- One of four links between a drone's body and the tank hung below it.
- At each end it lies flat against a 3 mm thick ear and is held by an M4 x 8 screw that comes through the ear. The two ears are parallel, and the screws are 131.8 mm apart.
- At the tank end a neighbouring link is screwed to the same ear, 18 mm away, and must not be touched.
- There is no room for a nut or a spanner behind it.
- Load along its length: 160 N pull in the hardest climb, 230 N push in a hard landing.
- Outdoors, in pesticide mist; as light as is sensible.
- 1,200 a year.

With no room for nuts, the link itself must hold the threads. An M4 x 8 screw has 5 mm left after the ear, so the strut is 6 mm thick, and the screw doesn't come out at the back.

Strength asks for much less. The bar is 7 mm wide, and 230 N on 7 x 6 mm is 5.5 MPa. The ear's middle lies 4.5 mm to one side of the bar's, which adds up to 25 MPa of bending. That makes about 30 MPa, where 6061-T6 yields at about 275 MPa. It would buckle only at about 4.9 kN.

Round eyes of 12 mm leave 4 mm of metal beside each thread and stay 6 mm clear of an equal eye on the neighbour. Radii of 8 mm lead from bar to eye.

It is a flat shape, so it is laser cut from 6061-T6 plate. The two holes are then drilled and tapped in a jig, which also fixes their distance. Tumbling and anodising finish it.

The model, in OpenSCAD:

```openscad
// Tank strut.

$fn = 96;

ARM_Z = 535;
PLATE_T = 2;
ROOT_H = 44;
PLATE_TOP = ROOT_H / 2 + PLATE_T;
RIDGE_TOP = 367;
NUT_FLANGE = 3;
STRUT_LEAN = 25;
STRUT_T = 6;
STRUT_W = 7;
STRUT_EYE = 12;
STRUT_LOW_Y = 9;
STRUT_HIGH_Y = 42;
ANGLE_HOLE = 14;
EAR_Z = ANGLE_HOLE * cos(STRUT_LEAN);
STRUT_RISE = (ARM_Z - PLATE_TOP - RIDGE_TOP - NUT_FLANGE - 2 * EAR_Z) / cos(STRUT_LEAN);
STRUT_L = norm([STRUT_RISE, STRUT_HIGH_Y - STRUT_LOW_Y]);
eps = 0.01;

module bore(at, d, depth) {
    translate([at[0], at[1], at[2] - eps])
        cylinder(d = d, h = depth + 2 * eps);
}

module strut_outline() {
    offset(r = -8) offset(delta = 8) {
        translate([0, -STRUT_W / 2])
            square([STRUT_L, STRUT_W]);
        for (x = [0, STRUT_L])
            translate([x, 0])
                circle(d = STRUT_EYE);
    }
}

module strut() {
    difference() {
        linear_extrude(height = STRUT_T)
            strut_outline();
        for (x = [0, STRUT_L])
            bore([x, 0, 0], 4, STRUT_T);
    }
}

strut();
```
